To raise a tonearm from a record, this part pushes it up from beneath, wherever the arm stands. The datum is the axis of a steel lift shaft, with heights from the pad round it. The shaft ends in an M4 thread from -4.7 to 2.3 mm, rises 1.8 mm and does not keep the part from turning. A spring draws the shaft down with up to 0.5 N, and the thick fluid it runs in resists it with 0.6 N for each mm/s. The arm swings about (-1, 43), from straight ahead (-y) through 39 degrees toward -x. Its 5 mm wide keel passes 29.2 mm from that axis, 11.1 mm up, and presses with 0.3 N. A raised arm must not drift sideways. The pad has an 8.4 mm bore round the shaft, 4.7 mm deep, and a 2.9 x 9.6 mm slot at (2.5, -14.5). Under the slot a hand lever's lobe, at -10.65 mm when down, must also lift the part. Yearly number: 100,000.

The arm must meet the same height all along its swing, so the platform is an arc about the arm's axis, at radius 29.2 mm. It spans 57 degrees: the 39 of the swing, plus 8 and 10 at the ends, so the whole keel is always carried.

I mould it in ABS. The arm's load is only 0.3 N, but the hand lever must also drag the shaft through its fluid. For a quick hand I take 20 mm/s: 0.6 x 20 = 12 N, and with spring and arm about 13 N on the leg. At 14.5 mm from the shaft that is 189 N mm on the tab's section of 9 x 2.5 mm (9.4 mm³), or 20 MPa, half of the 40 MPa or so at which ABS yields. The arc's wall is 3.3 mm wide at its foot and 9.5 mm high. A 1 mm rubber strip glued on top stops the arm drifting, and leaves 0.6 mm below the keel when the lift is down.

A tab 2.5 mm thick joins the arc to the shaft. Its boss, 7.8 mm wide, sinks into the pad's bore and gives 6.5 mm of M4 thread. Turning the shaft in it sets the height, 0.7 mm a turn.

A leg of 2.6 x 9.3 mm goes down through the slot to the lobe at -10.65 mm. It takes the hand lever's push and keeps the platform from turning.

The part in OpenSCAD (millimetres):

```openscad
// Lift platform. The origin is on the shaft's axis, 1.5 mm (PAD_H) below the top of the pad.

$fn = 96;

DRAFT = 0.6;
PAD_H = 1.5;
ARM = [149, 106];
SWING = 39;
LIFT = [150, 63];
GUIDE_Z = [-22, -3.2];
LIFT_THREAD = 4;
CUE_Z = -18;
CUE_LEAN = 37;
CUE_LOBE = 9.2;
PLATFORM_R = 29.2;
PLATFORM_Z = 12;
PLATFORM_ARC = [-98 - SWING, -80];
TAB_Z = PAD_H + 2.5;
STRIP_W = 3;
STRIP_T = 1;
LEG = [152.5, 48.5];
LEG_Z = CUE_Z + 1.5 + CUE_LOBE * cos(CUE_LEAN);

tapped = true;

eps = 0.01;

// How far a drafted wall moves in over the height h
function inset(h) = h * tan(DRAFT);

module strip() {
    start = PLATFORM_ARC[0];
    end = PLATFORM_ARC[1];
    strip_top = PLATFORM_Z - STRIP_T;
    half_base = (STRIP_W + 0.3) / 2;
    half_top = half_base - (strip_top - PAD_H) / tan(89.2);

    translate(ARM - LIFT)
        rotate([0, 0, start])
            rotate_extrude(angle = end - start, $fn = 360)
                polygon([
                    [PLATFORM_R - half_base, PAD_H],
                    [PLATFORM_R + half_base, PAD_H],
                    [PLATFORM_R + half_top, strip_top],
                    [PLATFORM_R - half_top, strip_top],
                ]);
}

module tab() {
    size = [9, 34.5];
    r = 1;
    h = TAB_Z - PAD_H;

    translate([0.4, -2.7, PAD_H])
        hull()
            for (x = [-1, 1], y = [-1, 1])
                translate([x * (size.x / 2 - r), y * (size.y / 2 - r), 0])
                    cylinder(h = h, r1 = r, r2 = r - inset(h));
}

// The leg for the cue lever and the boss for the shaft's thread
module leg() {
    size = [2.6, 9.3];
    h = PAD_H - LEG_Z;

    translate([LEG.x - LIFT.x, LEG.y - LIFT.y, PAD_H])
        mirror([0, 0, 1])
            linear_extrude(height = h, scale = [1 - 2 * inset(h) / size.x, 1 - 2 * inset(h) / size.y])
                square(size, center = true);
}

module boss() {
    r = 7.8 / 2;
    h = PAD_H - (GUIDE_Z[1] + 0.7);

    translate([0, 0, PAD_H])
        mirror([0, 0, 1])
            cylinder(h = h, r1 = r, r2 = r - inset(h));
}

module thread() {
    translate([0, 0, GUIDE_Z[1]])
        cylinder(h = TAB_Z - GUIDE_Z[1] + eps, d = tapped ? LIFT_THREAD : 3.1);
}

difference() {
    union() {
        strip();
        tab();
        leg();
        boss();
    }
    thread();
}
```
